A robot's two balance springs end in closed eyes of 7 mm wire, 40 mm across inside. Each eye needs a grooved seat that swings on a fixed 15.95 mm pin and spreads the wire's load.

Two like pieces serve each eye, so we need 8,000 a year. The pin offers 16.4 mm of length between its stops, and the wire's middle lies at the middle of that length. The pull reaches 1,070 N, square to the pin. The eye turns back and forth with every move of the arm, on grease, with welding dust about. The seat must go into an eye that is already closed.

A one-piece sheave can't enter a closed eye, as its flanges must be larger than the eye's 40 mm. Each piece is therefore half a sheave, pushed in from its own side.

Each half is 8 mm wide: a 39.5 mm neck, 4 mm long, and a 46 mm flange of the same width. Two necks make a groove of 8 mm for the 7 mm wire, and the eye has 0.5 mm of room on the diameter. The pair is 16 mm wide and keeps 0.4 mm of float on the pin.

Without its chamfers the 16 mm bore bears on 14 mm of the greased pin, with 1,070 / (16 x 14) = 4.8 MPa, low enough to do without a bush. Turning from 50 mm free-cutting bar makes neck, flange and bore true to each other; zinc plating keeps rust off.

CAD program (CadQuery, mm):

```python
"""Spring bracket. Half of a greased sheave; two go into a spring's eye, one from each side."""

import cadquery as cq

LEAD_IN = 0.5
SHEAVE_HALF = 8
SHEAVE, SHEAVE_BORE = [0, 39.5, 4, 46, SHEAVE_HALF], [0, 16, SHEAVE_HALF]

bottom, spigot_d, step, rim_d, top = SHEAVE

rim = (
    cq.Workplane("XY", origin=(0, 0, step))
    .circle(rim_d / 2)
    .extrude(top - step)
    .edges("%CIRCLE")
    .chamfer(LEAD_IN)
)

sheave = (
    cq.Workplane("XY")
    .circle(spigot_d / 2)
    .extrude(step - bottom)
    .edges("<Z")
    .chamfer(LEAD_IN)
    .union(rim)
    .faces(">Z")
    .workplane(origin=(0, 0, top))
    .hole(SHEAVE_BORE[1])
    .edges("%CIRCLE")
    .edges(cq.selectors.RadiusNthSelector(0))
    .chamfer(LEAD_IN)
)

result = sheave
```
